- Turns the rotation of an eccentric into the rocking of a toy spider's legs, by sliding fore and aft.
- Datum: ground z = 0, centre plane x = 0, nose toward −y; mm.
- Eccentric: 5.2 diameter, 1.25 throw, turning about y = −15.5, z = 14.2; it lies from x = −6.95 to −3.85.
- Legs: two levers with open slots 1.9 wide, at (−2.2, −38.3) and (2.2, −30.3), z = 9.2 to 11.8.
- Guides: side rails with faces at x = ±4.0 between the levers; supports at z = 6.85 there and under x = −5.9 at y = −23 and −7.6. A peg of 1.8 diameter holds the stem down at y = −7.6: underside at z = 9.15, x = −8.2 to −4.2.
- Keep clear of three gears: radius 10.1 about the eccentric's axis, x = −3.6 to −2.2; radius 4.5 about y = −2.3, z = 10, x = −3.6 to 0.7; and radius 7.5 about y = −4.2, z = 21.1, x = −7.9 to −6.7.
- Load: 26 N along y at mid stroke when a leg is held, more near the ends; 1.6 strokes a second.
- Indoors, a trace of grease. 200,000 a year.

It slides on plastic and takes repeated knocks, which points to acetal, but a held leg would bend that past yield. So it is die-cast in zinc, with a flat underside as the parting, and tumbled so that no flash scrapes the plastic.

A plate 7.8 mm wide runs between the rails and carries two 1.8 mm pins for the levers. If one pin takes all 26 N, 1.5 mm above its collar, it bends at 68 MPa. The drive lies to one side, so a stem 2.9 mm wide runs back past the gears to a yoke around the eccentric. Its prongs are 2.4 mm thick at the root: 26 N at 6.45 mm gives 168 / 2.78 = 60 MPa. The stem just ahead of the rear prong is weaker still: 26 N at 7.5 mm, less 22 N mm that the rear support takes when the front lever is held, gives 173 / 2.13 = 81 MPa, and the pull along it adds 4. Acetal yields at about 65 MPa, so in acetal the pin would be 5% and the stem 31% past yield even at mid stroke, and the prong close to it. Die-cast zinc yields at about 220 MPa, 2.6 times the stem's 85. It makes the link 2.4 g instead of 0.5. The force grows near the ends of the stroke, so the link still needs a stall test there.

The offset twists the joint of stem and plate. Fillets of 2 and 0.4 mm and a rib across the plate stiffen it, and the rib leans away from the large gear. The stem's tail narrows by 1 mm over its last 4.4 mm, to stay off the small gear.

CAD program (build123d, mm):

```python
"""Link, die-cast in zinc. Its yoke straddles the eccentric; its two pins rock the legs. A rib and two fillets carry the motor's force from stem to plate when a leg is held."""

import math
from build123d import *

DRAFT = 0.7  # degrees, on ribs, posts and pockets
LEAD_IN = 0.3
RUN = 0.1  # moulded bores over steel pins, and the slots of the leg drive
GAP = 0.2  # between two mouldings that nest or run on each other
POST_X = 6.3
POST_FRONT_Y = -38.3
POST_REAR_Y = -30.3
HUB_BOTTOM = 9.2
LEVER_TOP = 11.8
LEVER = 8.5
LINK_PIN = 1.8
WHEEL_D = 20
AXLE_Y = -2.3
AXLE = (AXLE_Y, WHEEL_D / 2)
FINE = 0.4
SHIFT = 0.3
CRANK_TEETH = 49
LEFT_TEETH = 21
ECCENTRIC_D = 5.2
CRANK_Z = 14.2


def centres(teeth, other, module=FINE):
    return module * (teeth + other) / 2


CRANK = (AXLE_Y - math.sqrt((centres(CRANK_TEETH, LEFT_TEETH) - SHIFT * FINE) ** 2 - (CRANK_Z - AXLE[1]) ** 2), CRANK_Z)  # two wheels: their backlash is in this distance
LINK_Z, LINK_HALF, LINK_Y = (6.9, 8), 3.9, (-39.8, -25.2)
LINK_STEM_X, LINK_STEM_Y, STEM_TOP = (-6.9, -4), (-26.7, -5.9), 9
STEM_TAPER = (1, 4.4)  # the stem's tail falls back from the left gear's teeth by so much, over this length
LINK_FILLETS, LINK_RIB_LEAN = (2, 0.4), 0.7  # ahead of and behind the joint of stem and plate; the rib over that joint leans off the crank wheel's teeth
YOKE_PRONG, YOKE_TOP, LINK_COLLAR = (2.4, 1.2), 16.3, 2.8  # a prong's thickness at root and tip
LINK_PINS = [(POST_X - LEVER, POST_FRONT_Y), (LEVER - POST_X, POST_REAR_Y)]  # to the left front and the right rear pair
ON = (Align.CENTER, Align.CENTER, Align.MIN)


def tan(degrees):
    return math.tan(math.radians(degrees))


def post(x, y, d, root, tip):
    """A drafted round post or hole along z; d holds at its tip."""
    height = abs(tip - root)
    return Solid.make_cone(d / 2 + height * tan(DRAFT), d / 2, height, Plane((x, y, root), x_dir=(1, 0, 0), z_dir=(0, 0, tip - root)))


def across(outline, x0, x1):
    """An outline in y and z, drawn out from x0 to x1."""
    return Solid.extrude(Face(Wire.make_polygon([(x0, y, z) for y, z in outline])), (x1 - x0, 0, 0))


slot, (x0, x1), (root, tip) = (ECCENTRIC_D + RUN) / 2, LINK_STEM_X, YOKE_PRONG
draft = (YOKE_TOP - STEM_TOP) / 2 * tan(DRAFT)
with BuildPart() as link:
    with BuildSketch(Plane.XY.offset(LINK_Z[0])) as plate:
        with Locations((0, sum(LINK_Y) / 2)):
            RectangleRounded(2 * LINK_HALF, LINK_Y[1] - LINK_Y[0], 1)
        with Locations((x0 + 1, LINK_STEM_Y[0])):
            Rectangle(-x0 - 1, LINK_Y[1] - LINK_STEM_Y[0], align=(Align.MIN, Align.MIN))
        fillet(plate.vertices().sort_by_distance((-LINK_HALF, LINK_STEM_Y[0]))[0], LINK_FILLETS[0])
    extrude(amount=LINK_Z[1] - LINK_Z[0])
    with BuildSketch(Plane.XY.offset(STEM_TOP)):
        (front, end), (back, long) = LINK_STEM_Y, STEM_TAPER
        Polygon((x0, front), (x1, front), (x1, end - long), (x1 - back, end), (x0, end), align=None)
    extrude(amount=LINK_Z[0] - STEM_TOP, taper=-DRAFT)
    rear, top = LINK_Y[1], LINK_Z[1]
    add(across([(front, top), (rear, top), (rear - LINK_RIB_LEAN, STEM_TOP), (front + 0.1, STEM_TOP)], x0 + 1, LINK_HALF - 1))
    fillet([e for e in link.edges() if abs(e.center().X - x1) < 0.1 and abs(e.center().Y - rear) < LINK_RIB_LEAN and e.center().Z < STEM_TOP - 0.1], LINK_FILLETS[1])
    for side in (1, -1):
        for z, lean, thick in ((STEM_TOP, -draft, root), (YOKE_TOP, draft, tip)):
            with BuildSketch(Plane.XY.offset(z)):
                with Locations(((x0 + x1) / 2, CRANK[0] + side * (slot + lean + thick / 2))):
                    Rectangle(x1 - x0 - 2 * (draft + lean), thick)
        loft()
    for x, y in LINK_PINS:
        add(post(x, y, LINK_COLLAR, LINK_Z[1], HUB_BOTTOM - GAP))
        with Locations((x, y, LINK_Z[1])):
            Cylinder(LINK_PIN / 2, LEVER_TOP - LINK_Z[1], align=ON)
    chamfer([e for e in link.edges() if abs(e.center().Z - LEVER_TOP) < 0.01 or abs(e.center().Z - YOKE_TOP) < 0.01], LEAD_IN)

result = link.part
```
